We need 4,000 upright guides a year for the sprung drive wheels of an indoor robot. Two guides, 90 mm apart, lead each wheel carrier.

Take the top of the 8 mm base plate as zero. The plate has a 9 mm reamed hole for one guide of each pair and a 9.3 mm hole for the other; both must take the same part. The deck's underside is at 207 mm, with a 6.6 mm hole on the same axis. The guide also ties plate and deck together.

The carrier runs on ball bushes for a 12 mm shaft, 57 mm long. Their upper end is at 70 mm at rest and moves 10 mm down and 12 mm up. A coil spring above them pushes up against a washer whose top is at 175 mm, with 47 N at rest and 68 N at full bump. It must stay captive before the deck is fitted.

In the worst case one tyre carries 682 N, 50 mm to the side of the pair.

Ball bushes need a hard, ground track, so I start from 12 mm hardened shaft and only turn the ends and one groove.

The worst couple is 682 × 50 / 2 = 17 N m per rod. With the ends taken as hinges 207 mm apart, each reacts with 82 N. Just above the bush the moment is 82 × 137 = 11.2 N m, or about 66 MPa in the 12 mm section.

The foot has a spigot 8.96 mm across and 6 mm long. It fits the reamed hole closely and floats in the larger one. The shoulder above it, undercut to 8.6 mm so that it seats flat, sets the height. The spigot is shorter than the plate is thick, so an M6 screw from below can clamp it through a heavy washer, 17 mm across and 3 mm thick. The screw's head alone would overlap the 9.3 mm hole by only about half a millimetre all round. A second M6 thread at the top takes the deck. Both are 16 mm deep.

A groove 1.1 mm wide, with an 11.5 mm root, holds a standard circlip at 175 mm. It keeps the spring on the rod while the deck is off, and bears its 47 to 68 N with the deck on too, since the deck lies 32 mm above the washer.

CAD program (CadQuery, mm):

```python
"""Guide rod. A hardened shaft that stands on its shoulder, with a spigot in the base plate.

It is drawn from the spigot's lower end, z = 0; the base plate's top, the brief's zero, is at z = 6.
PLATE_TOP, DECK_LOW, BUSH_LOW, BUSH_TOP, SPRING_LOW and ROD_CLIP_Z are heights above the floor.
"""

import cadquery as cq

PLATE_TOP = 95
DECK_LOW = 302
POST_THREAD = 16
ROD_D = 12
ROD_SPIGOT = (8.96, 6)
DROOP = 10
STOP_WASHER_T = 3
BUSH_L = 57
BUSH_LOW = PLATE_TOP + STOP_WASHER_T + DROOP
BUSH_TOP = BUSH_LOW + BUSH_L
SPRING_FITTED = 100
SPRING_WASHER = (24, 13, 2.5)  # ISO 7089 M12, at both ends of each spring
SPRING_LOW = BUSH_TOP + SPRING_WASHER[2]
ROD_CLIP_Z, ROD_GROOVE = SPRING_LOW + SPRING_FITTED + SPRING_WASHER[2], (11.5, 1.1)  # a DIN 471 circlip keeps each spring on its rod
ROD_CIRCLIP = (ROD_GROOVE[0], 1, 1.8, 3.3, 3.4, 1.7, 3.3)

BRACKET_H = DECK_LOW - PLATE_TOP
POST_DRILL = POST_THREAD + 3
ROD_CHAMFER, ROD_RELIEF = 0.5, (8.6, 1)
ROD_GROOVE_TOP = ROD_CLIP_Z + ROD_CIRCLIP[1] - PLATE_TOP + ROD_SPIGOT[1]


def tube(outside, bore, length):
    return cq.Workplane("XY").circle(outside / 2).circle(bore / 2).extrude(length)


(spigot, shoulder), (root, width) = ROD_SPIGOT, ROD_GROOVE
shaft = (
    cq.Workplane("XY")
    .circle(spigot / 2)
    .extrude(shoulder)
    .faces(">Z")
    .workplane()
    .circle(ROD_D / 2)
    .extrude(BRACKET_H)
    .faces("<Z or >Z")
    .edges()
    .chamfer(ROD_CHAMFER)
)
for d, w, z in ((*ROD_RELIEF, shoulder), (root, width, ROD_GROOVE_TOP)):
    shaft = shaft.cut(tube(ROD_D + 2, d, w).translate((0, 0, z - w)))
for end in ("<Z", ">Z"):
    shaft = shaft.faces(end).workplane().cboreHole(5, 6, POST_THREAD, POST_DRILL)

result = shaft
```
